Ballast in a small free-running boat must be held low and be removable for trimming, yet the thin ABS hull may not be pierced for it. This part anchors the ballast to the hull's flat floor.

Measured fore and aft from the middle frame:
- The ballast is two stacks of steel bars, centred 61 mm to each side. Each stack is 100 mm long, 34.9 mm wide and 25.4 mm high, and stands on two M5 studs 70 mm apart.
- The middle frame leaves an opening 46 mm wide and 12 mm high over the floor. Bilge water must also pass through it, on both sides.
- The floor is free from 131 mm aft, where a motor hangs just above it, to 129 mm forward, where a drain sits.
- The ballast weighs 1.4 kg and loads the part with up to 70 N, in any direction, when the boat is snatched or knocked.

The bilge is wet at times. Two are needed a year.

A flat bar bonded to the floor spreads the load and needs no hole in the hull. It is sawn from stock aluminium, 25.4 x 6.35 mm, and drilled; aluminium lives with a wet bilge.

The length is 228 mm. That covers the outermost studs, 96 mm from the middle, with 18 mm beyond them, and ends 15 mm before the drain. The bond then measures 228 x 25.4 = 5,800 mm², so 70 N straight up loads it with only 0.012 MPa. A sideways 70 N acts at the stacks' mid-height, 19 mm above the bond, and tips the bar: that pulls at its long edge with 70 x 19 / (228 x 25.4² / 6) = 0.054 MPa, still little for a glue.

At 25.4 mm wide it leaves about 10 mm of the frame's opening on each side for water. At 6.35 mm high it passes under the opening's top, and it gives each M5 stud about eight turns of thread. The four threads go right through, which is simple to tap; they lie at 26 and 96 mm to each side of the middle.

The part in build123d (millimetres):

```python
"""Keelson."""

import math
from build123d import *

UP = (0, 0, 1)
DOWN = (0, 0, -1)
PITCH = {2: 0.4, 2.5: 0.45, 3: 0.5, 4: 0.7, 5: 0.8, 6: 1.0, 8: 1.25, 10: 1.5, 12: 1.0}  # M12 is the fine one
TAP_DRILL = {2: 1.6, 3: 2.5, 4: 3.3, 5: 4.2, 6: 5, 8: 6.8, 10: 8.5, 12: 11}
KEELSON_W, KEELSON_T, KEELSON_L = 25.4, 6.35, 228
BALLAST_Y = (-61, 61)
STUD_Y = (-35, 35)


def place(at, z=UP, x=None):
    return Location(Plane(origin=at, z_dir=z, x_dir=x))


def hole(at, along, d, depth, blind=False, **more):
    return dict(at=tuple(at), along=tuple(along), d=d, depth=depth, blind=blind, **more)


def tapped(at, along, m, thread, through=False):
    return hole(at, along, TAP_DRILL[m], thread + (0 if through else math.ceil(3 * PITCH[m])), not through, tap=m, tap_depth=thread)


def drill(holes):
    """Cuts holes, with their threads, countersinks and drill points, in the part being built."""
    cutters = []
    for h in holes:
        r, deep = h["d"] / 2, h["depth"] + (0 if h["blind"] else 0.6)
        mouth = h.get("countersink", h.get("tap", h["d"])) / 2
        side = [(mouth, 0), (r, mouth - r)] if "countersink" in h else [(mouth, h["tap_depth"]), (r, h["tap_depth"])] if "tap" in h and h["blind"] else []
        r = r if h["blind"] or "tap" not in h else mouth
        points = [(0, -0.6), (mouth, -0.6), *side, (r, deep), (0, deep + (0.6 * r if h["blind"] else 0))]
        section = Face(Wire.make_polygon([(x, 0, z) for x, z in points]))
        cutters.append(place(h["at"], h["along"]) * Solid.revolve(section, 360, Axis.Z))
    add(cutters, mode=Mode.SUBTRACT)


def block(x, y, z, mode=Mode.ADD):
    """A box between the given limits, in the part being built."""
    with Locations((min(x), min(y), min(z))):
        Box(abs(x[1] - x[0]), abs(y[1] - y[0]), abs(z[1] - z[0]), align=Align.MIN, mode=mode)


def both(half):
    return -half, half


KEELSON_HOLES = [tapped((0, at + y, KEELSON_T), DOWN, 5, KEELSON_T, True) for at in BALLAST_Y for y in STUD_Y]
x = both(KEELSON_W / 2)
y = both(KEELSON_L / 2)
thick = KEELSON_T
holes = KEELSON_HOLES

with BuildPart() as part:
    block(x, y, (0, thick))
    drill(holes)

result = part.part
```
